A toy spider has a thin feeler beside each jaw, and shoppers and children will bend and knock it; this is the right one, 30,000 a year, used in dry rooms. It is held inside the head on a round screw boss, 5.6 mm across at its lower end and widening upward by 0.6° a side, between a seat 0.5 mm below the head's seam and a rib 6 mm above it. From the boss's axis it runs forward through an opening in the head's wall, 16 mm ahead and about 6 mm further out, which is 9.6 mm wide and 9 mm high above the seam, and then curls down and inward, staying clear of the floor 48 mm below the seam.

A stiff feeler this thin could snap at the head's wall, so it is moulded in soft TPE and gives way.

Its root is an eye 6.5 mm high, which fills the space between seat and rib. The bore is 5.4 mm at its lower end and follows the boss's taper, so it is about 0.2 mm tight over its whole height and stays on while the head is still open. The closed head then traps it.

The limb is 9.5 mm wide where it bends down, and thins to 3.5 mm at a tip 43 mm ahead of the boss and 32 mm below the seam. That leaves 16 mm to the floor. It is hollow and open underneath, with a 2.4 mm wall, until it gets too thin for a core. Ring wrinkles 0.45 mm high start only outside the head, so they do not foul the opening.

The part in CadQuery (millimetres):

```python
"""Right palp."""

import math
import cadquery as cq

DRAFT = 0.6  # of bosses, ribs and pockets
PALP = [(26, 38, 0.5, 0, 6, 4.5, 2.3), (31, 40, 0.5, 0, 8, 7, 2.3), (37, 42.5, 0.5, 0, 9, 8, 2.3), (43, 44.5, 0.5, 0, 9.5, 8.5, 2.3), (49, 44.5, -5, -14, 9, 9.5, 2.3),
        (55, 42, -13, -24, 8, 8, 2.3), (62, 36.5, -22.5, -20, 6.5, 6.5, 2.3), (69, 29.5, -32, 3, 3.5, 4, 2.3)]
PALP_WALL = 2.4
PALP_RINGS, PALP_RING_HEIGHT = (26, 58), 0.45  # from its eye
PALP_EYE_D, PALP_EYE_HEIGHT, PALP_GRIP = 10.5, 6, 0.2  # its eye is tight on the boss of a front screw
SIDE_LEAN = 9  # draft of the limb's flanks
RING_PITCH = 4.6
BOSS_D = 5.6
SEAT_Z = -0.5
UNDER_RIM = 0.6  # a hollow's arch starts so far below the rim


def tan(degrees):
    return math.tan(math.radians(degrees))


def toward(degrees):
    return complex(math.cos(math.radians(degrees)), math.sin(math.radians(degrees)))


def post(d, z0, z1, at=(0, 0), draft=DRAFT):
    """A round post or hole, d across at z0, that widens toward z1 by its draft."""
    high, r = z1 - z0, d / 2
    return cq.Solid.makeCone(r, r + high * tan(draft), high, cq.Vector(*at, z0))


def span(rows):
    return sum(math.dist(a[:3], b[:3]) for a, b in zip(rows, rows[1:]))


def row_at(rows, s):
    """The row so far along curves that pass through the given rows and never overshoot them."""
    steps = [math.dist(a[:3], b[:3]) for a, b in zip(rows, rows[1:])]
    ends = [sum(steps[:k]) for k in range(len(steps) + 1)]
    rates = [[(v - u) / h for u, v in zip(a, b)] for a, b, h in zip(rows, rows[1:], steps)]
    slopes = [rates[0], *([2 * p * q / (p + q) if p * q > 0 else 0 for p, q in zip(a, b)] for a, b in zip(rates, rates[1:])), rates[-1]]
    k = min(sum(end <= s for end in ends), len(steps)) - 1
    t, h = (s - ends[k]) / steps[k], steps[k]
    return [(1 + 2 * t) * (1 - t) ** 2 * a + t * (1 - t) ** 2 * h * p + t * t * (3 - 2 * t) * b + t * t * (t - 1) * h * q
            for a, b, p, q in zip(rows[k], rows[k + 1], slopes[k], slopes[k + 1])]


def blend(rows, count, start=0, end=None):
    """Rows at even steps."""
    end = span(rows) if end is None else end
    return [row_at(rows, start + (end - start) * k / (count - 1)) for k in range(count)]


def oval(angle, fullness):
    """A point of the unit oval."""
    c, s = math.cos(angle), math.sin(angle)
    r = (abs(c) ** fullness + abs(s) ** fullness) ** (-1 / fullness)
    return r * c, r * s


def arch(row, skirt=0, swell=lambda u, v: 0, count=12):
    """A limb's section: an arch on a flat rim. With skirt, its flanks run on so far below the rim."""
    x, y, z, tilt, wide, high, fullness = row

    def point(side, rise):
        spot = complex(x, z) + toward(90 + tilt) * rise
        return cq.Vector(spot.real, y + side, spot.imag)

    spots = [oval(math.pi * k / count, fullness) for k in range(count + 1)]
    curve = [point(u * (wide / 2 + swell(u, v) - v * high * tan(SIDE_LEAN)), v * (high + swell(u, v))) for u, v in spots]
    feet = [point(side * (wide / 2 + skirt * tan(1)), -skirt) for side in (-1, 1) if skirt]
    corners = [curve[-1], *feet, curve[0]]
    return cq.Wire.assembleEdges([cq.Edge.makeSpline(curve, parameters=list(range(count + 1))), *(cq.Edge.makeLine(a, b) for a, b in zip(corners, corners[1:]))])


def limb(rows, start=0, end=None):
    """A limb's smooth skin, or a stretch of it."""
    end = span(rows) if end is None else end
    return cq.Solid.makeLoft([arch(row) for row in blend(rows, round((end - start) / 2.5) + 2, start, end)])


def ringed(rows, start, end, high):
    """A limb's skin with ring wrinkles from start to end, no two of them alike."""
    count = round((end - start) / RING_PITCH)
    creases = [(start + (end - start) * (k + 0.16 * math.sin(2.4 * k) * (k < count)) / count, 2.5 * math.sin(1.1 * k) * (k < count)) for k in range(count + 1)]

    def section(s, lean, swell=lambda u, v: 0):
        x, y, z, tilt, *size = row_at(rows, s)
        return arch((x, y, z, tilt + lean, *size), swell=swell)

    rings = [cq.Solid.makeLoft([section(*a), section((a[0] + b[0]) / 2, (a[1] + b[1]) / 2, lambda u, v: high * (0.8 + 0.2 * math.sin(3 * u + 2 * k))), section(*b)])
             for k, (a, b) in enumerate(zip(creases, creases[1:]))]
    return limb(rows, 0, start).fuse(*rings, limb(rows, end), glue=True).clean()


def channel(rows, wall, start, skirt=1):
    """The room that a wall leaves in a limb, open underneath, from x = start to where the limb gets too thin."""
    rows = blend(rows, round(span(rows) / 3) + 2)
    crown = [complex(r[0], r[2]) + toward(90 + r[3]) * r[5] for r in rows]
    inner = []
    for k, (x, y, z, tilt, wide, high, fullness) in enumerate(rows):
        a, b = max(k - 1, 0), min(k + 1, len(rows) - 1)
        way = (crown[b] - crown[a]) / toward(tilt)
        flare = (abs(rows[b][4] - rows[a][4]) / 2 + abs(rows[b][1] - rows[a][1])) / math.dist(rows[a][:3], rows[b][:3])
        wide, high = wide - 2 * wall * math.hypot(1, flare), high - wall * min(abs(way) / way.real, 1.8)
        foot = complex(x, z) - UNDER_RIM * toward(90 + tilt)
        if x >= start and wide > 2.4 and high > 1.2:
            inner.append([foot.real, y, foot.imag, tilt, wide + 2 * UNDER_RIM * tan(SIDE_LEAN), high + UNDER_RIM, fullness])

    return cq.Solid.makeLoft([arch(row, skirt, count=8) for row in inner])


def make_right_palp():
    """Runs forward along x from the boss's axis, which stands at x = 26, y = 38, and curls inward, toward -y. z counts from the head's seam."""
    eye = PALP[0][:2]
    return (
        cq.Workplane(obj=ringed(PALP, *PALP_RINGS, PALP_RING_HEIGHT))
        .union(post(PALP_EYE_D, SEAT_Z, PALP_EYE_HEIGHT, eye, -1))
        .cut(channel(PALP, PALP_WALL, start=eye[0] + PALP_EYE_D / 2))
        .cut(post(BOSS_D - PALP_GRIP, SEAT_Z, 2 * PALP_EYE_HEIGHT, eye))
    )


result = make_right_palp()
```
